A hand-lever grease pump, 110 mm wide, needs a carrier between its flat back and a machine, and 2,000 are wanted a year. Counted from the middle of the pump's lower edge, four M6 screws reach 5.9 mm past its back at x = ±36, z = 6 and 36, and the hand pulls a lever with up to 230 N at x = 0, forward at z = 313 when the stroke starts, and 58° below the horizontal when it ends, at z = 182 and 303 mm in front of the pump's back; the machine has two M6 tapped holes, 87 mm apart one above the other, whose bolts must be reachable with the pump in place. A 13 mm hose hangs at x = -101, within 18 mm of the carrier's face, held by a clip with one M6 screw at x = -84, z = 18, and needs shielding from knocks on its left; the carrier works in splashes, may weigh 0.6 kg and must end by x = -150.

The lever's pull twists the plate between pump and machine bolts. The bolts' middle is at z = 58.5, so the torque starts at 230 x 255 = 59 N m. At the stroke's end the pull is 195 N down, 306 mm in front of the plate's middle, and 122 N forward, 124 mm above the bolts' middle, so the torque grows to 195 x 306 + 122 x 124 = 75 N m. Across a 120 mm high plate, 6 mm thick, that makes 52 MPa in shear; at 3 mm it would be 208, too much for aluminium 5052. The 6 mm also gives the M6 screws a full thread without nuts. The piece weighs about 0.47 kg, where steel of that thickness would weigh 1.4, and it needs no paint.

The two 7 mm machine holes are at x = -65, 10 mm outside the pump's flank, so a key reaches them. The left edge is bent 60 mm forward, which stiffens the plate and shields the hose. The bend's inside radius is 9 mm, one and a half thicknesses, to avoid cracks. A spare M6 hole at z = 99 gives the clip a second place. The blank is laser cut, bent once, then drilled and tapped in a jig.

The model, in build123d:

```python
"""Bracket."""

from collections import namedtuple
from build123d import *

CUT = Mode.SUBTRACT
Thread = namedtuple("Thread", "d pitch core taper", defaults=[None])
M6 = Thread(6, 1, 5)
MOUNTS = [(x, z) for z in (6, 36) for x in (-36, 36)]
BRACKET_T, BRACKET_LEFT, BRACKET_RIGHT, BRACKET_Z, BRACKET_H, BRACKET_LEG = 6, -133, 54, -1.5, 120, 60
BRACKET_R = 9  # inside of the bend
P_CLIP_X = -101
P_CLIP_Z = 18
P_CLIP_REACH = 17
BRACKET_TAPS = [*MOUNTS, (P_CLIP_X + P_CLIP_REACH, P_CLIP_Z), (P_CLIP_X + P_CLIP_REACH, 99)]
BRACKET_HOLE, BRACKET_HOLES = 7, [(-65, 15), (-65, 102)]

with BuildPart() as bracket:
    with BuildSketch(Plane.XY.offset(BRACKET_Z)) as section:
        inner = BRACKET_LEFT + BRACKET_T
        Polygon((BRACKET_RIGHT, 0), (BRACKET_RIGHT, BRACKET_T), (BRACKET_LEFT, BRACKET_T), (BRACKET_LEFT, -BRACKET_LEG), (inner, -BRACKET_LEG), (inner, 0), align=None)
        fillet(section.vertices().sort_by_distance((inner, 0))[0], BRACKET_R)
        fillet(section.vertices().sort_by_distance((BRACKET_LEFT, BRACKET_T))[0], BRACKET_R + BRACKET_T)
    extrude(amount=BRACKET_H)
    with BuildSketch(Plane.XZ):
        with Locations(BRACKET_TAPS):
            Circle(M6.d / 2)
        with Locations(BRACKET_HOLES):
            Circle(BRACKET_HOLE / 2)
    extrude(amount=-BRACKET_T, mode=CUT)

result = bracket.part
```
